- Closes the upper end of a vertical belt axis and carries its drive shaft.
- Datum: x down from the profile's top end, y from its middle (positive to the left, seen from the front), z forward from its back.
- Profile: inside width 78.6 mm, floor at z = 8; side holes for M4 at x = 7, z = 18 and 46.
- Shaft: 8 mm, at x = 18, y = 0. A 698 bearing (19 × 6) sits at z = 10.5 to 16.5; a second bearing is to be chosen.
- Motor mount: M4 screws through the floor, ±12.5 mm in x and ±7.5 mm in y about the shaft. Its 19 mm pilot reaches z = 10.
- Pulley: 22.3 mm across, z = 41 to 64.5; belt centre at z = 50.5, running down, pull up to 590 N.
- Cover strip at z = 65: M4 at x = 31, y = ±21.
- Rubber stop: M4 at y = -28, z = 39, seated at x = 36.
- 120 a year.

The pulley lies outside both bearings, so the second bearing decides the block. With its centre at z = 35.5, it stands 22 mm from the 698 and 15 mm from the belt. It carries 590 × 37 / 22 = 990 N. A 608 takes 1,370 N static, so I choose that.

The block is milled from 6061-T6, 78.5 mm wide and 36 mm long, a plug with 0.1 mm of play in the profile. A pocket 28 mm wide, with its floor at z = 39, lets the pulley turn and is open downward for the belt. The 608 sinks 7 mm into this floor, against the shoulder left by a 19 mm bore that runs on to the back. That bore holds the 698 and the mount's pilot. The through bore lets both seats be cut from the pulley's side in one holding, which keeps them in line.

M4 threads in the sides, back, front and lower end take the profile, mount, cover and stop. The pocket's inner corners have a 6.5 mm radius for a stiff cutter.

The part in CadQuery (millimetres):

```python
"""Z drive block. Here x points up from the profile's top end, so the brief's x = 18 is x = -18; y and z are as in the brief."""

import cadquery as cq


def both(offset, middle=0):
    return (middle - offset, middle + offset)


def grid(first, second):
    return [(a, b) for a in first for b in second]


PITCH = {3: 0.5, 4: 0.7, 5: 0.8, 6: 1, 8: 1.25, 10: 1.5, 16: 2}
BEARINGS = {"698": (8, 11.5, 19, 6), "608": (8, 12.5, 22, 7)}  # bore, inner ring, outside, width
LEAD_IN = 0.4
N7 = -0.008
MODULE_W = 88
MODULE_WALL = 5
MODULE_FLOOR = 8
INSIDE = MODULE_W / 2 - MODULE_WALL
END_SEAT = INSIDE + 0.3
END_PLAY = 0.05
END_HALF = END_SEAT - END_PLAY
END_TOP = 65
POCKET_HALF = 14
WALL_SCREW, WALL_SCREW_Z = 7, (18, 46)
COVER_Y = both(21)
BUFFER_AT = (-28, 39)
Z_LENGTH = 278
Z_DRIVE_END = 36
Z_AXLE_IN = 18
Z_POCKET_Z = 39
Z_COVER_SCREWS = (5, 247)


def tap(body, face, points, d, depth):
    """Tapped holes into a face, each with its deeper core hole; face is a workplane that looks outward."""
    pitch = PITCH[d]
    return (
        body.copyWorkplane(face)
        .pushPoints(points)
        .hole(d - pitch, depth + 2 * pitch)
        .pushPoints(points)
        .hole(d, depth)
    )


def bearing_seat(size):
    """Diameter and depth."""
    return BEARINGS[size][2] + N7, BEARINGS[size][3]


# A plug for the profile. Its outer end is x = 0
body = cq.Workplane("XY", origin=(-Z_DRIVE_END, -END_HALF, MODULE_FLOOR)).box(
    Z_DRIVE_END, 2 * END_HALF, END_TOP - MODULE_FLOOR, centered=False
)

# The pocket runs out through the inner end
pocket_length = Z_DRIVE_END + 10 - 4
pocket = (
    cq.Workplane("XY", origin=(-4 - pocket_length / 2, 0, Z_POCKET_Z))
    .rect(pocket_length, 2 * POCKET_HALF)
    .extrude(END_TOP - Z_POCKET_Z)
    .edges("|Z")
    .fillet(6.5)
)
body = body.cut(pocket)

# a 608 carries the overhung pulley and locates the shaft
# the 698's seat is bored in line with it from the pulley's side
far, width = bearing_seat("608")
near = bearing_seat("698")[0]
seats = (
    cq.Workplane("XZ", origin=(-Z_AXLE_IN, 0, 0))
    .polyline([
        (0, MODULE_FLOOR),
        (near / 2 + LEAD_IN, MODULE_FLOOR),
        (near / 2, MODULE_FLOOR + LEAD_IN),
        (near / 2, Z_POCKET_Z - width),
        (far / 2, Z_POCKET_Z - width),
        (far / 2, Z_POCKET_Z - LEAD_IN),
        (far / 2 + LEAD_IN, Z_POCKET_Z),
        (0, Z_POCKET_Z),
    ])
    .close()
    .revolve(360, (0, 0, 0), (0, 1, 0))
)
body = body.cut(seats)

# Screws through the profile's walls
body = tap(body, cq.Workplane("XZ", origin=(0, -END_HALF, 0)), grid([-WALL_SCREW], WALL_SCREW_Z), 4, 9)
body = tap(body, cq.Workplane("ZX", origin=(0, END_HALF, 0)), grid(WALL_SCREW_Z, [-WALL_SCREW]), 4, 9)

# Buffer, on the inner end
body = tap(body, cq.Workplane("ZY", origin=(-Z_DRIVE_END, 0, 0)), [(BUFFER_AT[1], BUFFER_AT[0])], 4, 7)

# Mount holes around the axle, from below
body = tap(body, cq.Workplane("YX", origin=(0, 0, MODULE_FLOOR)), grid(both(7.5), both(12.5, -Z_AXLE_IN)), 4, 13)

# Cover screws
body = tap(body, cq.Workplane("XY", origin=(0, 0, END_TOP)), grid([Z_COVER_SCREWS[1] - Z_LENGTH], COVER_Y), 4, 10)

result = body
```
